This part joins the two upright plates of a router's cross carriage and carries its belt drive. Positions are x to the right and y to the rear of the carriage's middle. The front plate's rear face is at y = -27. The back plate, 104 mm wide, spans y = 27 to 35, and the part rests on its top edge. A notch in that edge, 36 mm wide and 23 mm deep about x = -12, lets the pulley and belt through.

A NEMA 23 motor stands on top with its shaft down at (-12, 33), and must slide 3 mm either way in y to tighten the belt. Two M5 idler axles hang at (-33.35, -10.2) and (9.35, -10.2). A mains outlet covers x = -5 to 40 and y = 77.5 to 118.5, with M4 screws at (2, 83) and (2, 113). Cable fixings need M4 at (30, 72), (39, 42) and (39, 12). Both belt strands pull the motor forward with 200 N each, 11.5 mm below the part. We build 12 a year.

Motor and idlers must keep their places under belt pull, so they share one plate, milled from 8 mm 6061. The thickness also lets the front plate be screwed into its edge: an M4 thread leaves 2 mm of metal above and below. Two countersunk screws go down into the back plate's edge.

The motor's pilot sits in a slot 38.4 mm wide, and its screws in 5.5 mm slots, all 6 mm longer than they are wide. The motor thus slides straight, and takes up 12 mm of belt because the two strands between idlers and pulley lengthen. The idler holes are reamed to 5.1 mm.

The belt's 400 N acts 15.5 mm below the plate's middle, which makes 6,200 N mm. Across the motor's opening and the two countersunk holes beside it, that gives about 11 MPa.

The main part is 104 mm wide, like the back plate. Only a 60 mm tongue runs on to y = 120 under the outlet, which saves weight on the carriage.

CAD program (build123d, mm):

```python
"""Motor deck."""

import math
from collections import namedtuple
from build123d import *

UP = (0, 0, 1)
DOWN = (0, 0, -1)
RIGHT = (1, 0, 0)
BACK = (0, 1, 0)
SIDES = (1, -1)
STANDING = (Align.CENTER, Align.CENTER, Align.MIN)
PITCH = {2: 0.4, 3: 0.5, 4: 0.7, 5: 0.8, 6: 1, 8: 1.25, 12: 1.75}
SINK = 2.24  # ISO 10642 head, in thread diameters
Bore = namedtuple("Bore", "at d depth kind way blind sink counter pitch", defaults=("drill", DOWN, False, 0, None, 0))
Series = namedtuple("Series", "cell rows cells mouth vee lip cavity shoulder floor core web")
BEAM = Series(cell=25, rows=2, cells=2, mouth=6.2, vee=10, lip=2.4, cavity=12.5, shoulder=4.6, floor=7.5, core=5, web=2.2)
BEAM_W = BEAM.cell * BEAM.cells
AXLE_HOLE = 5.1
NEMA_HOLES = 47.14
PILOT_HOLE = 38.4
NEMA_CORNERS = [(a * NEMA_HOLES / 2, b * NEMA_HOLES / 2) for a in SIDES for b in SIDES]
CARRIAGE_REAR = 50
PLATE = 8
PLATE_GAP = BEAM_W / 2 + 2
BACK_PLATE_W = 104
DECK_REAR = 67
DECK_TONGUE = (60, 120)
DECK_FRONT_SCREW = 38
DECK_REAR_SCREW = 46
X_MOTOR, TENSION = (-12, 33), 6  # the motor slides in slots to tighten the belt
BELT_PITCH = 3
BELT_BACK = 0.8
PULLEY_TEETH = 20
PULLEY_R = PULLEY_TEETH * BELT_PITCH / (2 * math.pi)
BELT_Y = -22
IDLER_D = 22
IDLER_R = IDLER_D / 2 + BELT_BACK
IDLERS = [(X_MOTOR[0] + s * (PULLEY_R + IDLER_R), BELT_Y + IDLER_R) for s in SIDES]
LANE = 6.5
TRAY_W = 70
TRAY_Y = CARRIAGE_REAR + TRAY_W / 2
OUTLET_AT = (40, TRAY_Y + 2 * LANE)
OUTLET_SCREW = (-38, 15)
P_CLIP_SCREW = 9
DECK_STUD = (30, TRAY_Y - 2 * LANE)
EARTH_CLIP = (DECK_STUD[0] + P_CLIP_SCREW, 42)
CORD_CLIP = (39, 12)


def frame(origin, z=UP, x=None):
    """A place with its z and x directions."""
    return Plane(origin=origin, z_dir=z, x_dir=x or (BACK if z[0] else RIGHT)).location


def core_depth(hole):
    """A blind thread's core is drilled three pitches deeper than it is tapped."""
    return hole.depth + (3 * PITCH[hole.d] if hole.kind == "tap" else 0)


def drill(holes):
    """Cuts a list of holes into the part being built."""
    for hole in holes:
        with Locations(frame(hole.at, hole.way)):
            Cylinder(hole.d / 2, hole.depth, align=STANDING, mode=Mode.SUBTRACT)
            if hole.blind:
                core = (hole.d - (PITCH[hole.d] if hole.kind == "tap" else 0)) / 2
                Cylinder(core, core_depth(hole), align=STANDING, mode=Mode.SUBTRACT)
                with Locations((0, 0, core_depth(hole))):
                    Cone(core, 0, 0.6 * core, align=STANDING, mode=Mode.SUBTRACT)
            if hole.sink:
                Cone(hole.sink / 2, hole.d / 2, (hole.sink - hole.d) / 2, align=STANDING, mode=Mode.SUBTRACT)
            if hole.counter:
                Cylinder(hole.counter[0] / 2, hole.counter[1], align=STANDING, mode=Mode.SUBTRACT)


OUTLET_SCREWS = [(OUTLET_AT[0] + OUTLET_SCREW[0], OUTLET_AT[1] + s * OUTLET_SCREW[1]) for s in SIDES]
DECK_HOLES = [
    *[Bore((*p, PLATE), AXLE_HOLE, PLATE, "ream") for p in IDLERS],
    *[Bore((*p, PLATE), 4, PLATE, "tap") for p in (DECK_STUD, EARTH_CLIP, CORD_CLIP, *OUTLET_SCREWS)],
    *[Bore((s * DECK_REAR_SCREW, PLATE_GAP + PLATE / 2, PLATE), 4.5, PLATE, sink=4 * SINK) for s in SIDES],
    *[Bore((s * DECK_FRONT_SCREW, -PLATE_GAP, PLATE / 2), 4, 10, "tap", BACK, True) for s in SIDES]]
DECK_SLOTS = [(X_MOTOR, PILOT_HOLE)] + [((X_MOTOR[0] + x, X_MOTOR[1] + y), 5.5) for x, y in NEMA_CORNERS]


def motor_deck_sketch():
    with BuildSketch() as plan:
        with Locations((0, -PLATE_GAP)):
            Rectangle(BACK_PLATE_W, DECK_REAR + PLATE_GAP, align=(Align.CENTER, Align.MIN))
        with Locations((BACK_PLATE_W / 2, 0)):  # the tongue carries the router's outlet
            Rectangle(*DECK_TONGUE, align=(Align.MAX, Align.MIN))
        fillet(plan.vertices(), 5.5)
        for centre, width in DECK_SLOTS:
            with Locations(centre):
                SlotCenterToCenter(TENSION, width, rotation=90, mode=Mode.SUBTRACT)
    return plan.sketch


with BuildPart() as part:
    extrude(motor_deck_sketch(), amount=PLATE)
    drill(DECK_HOLES)

result = part.part
```
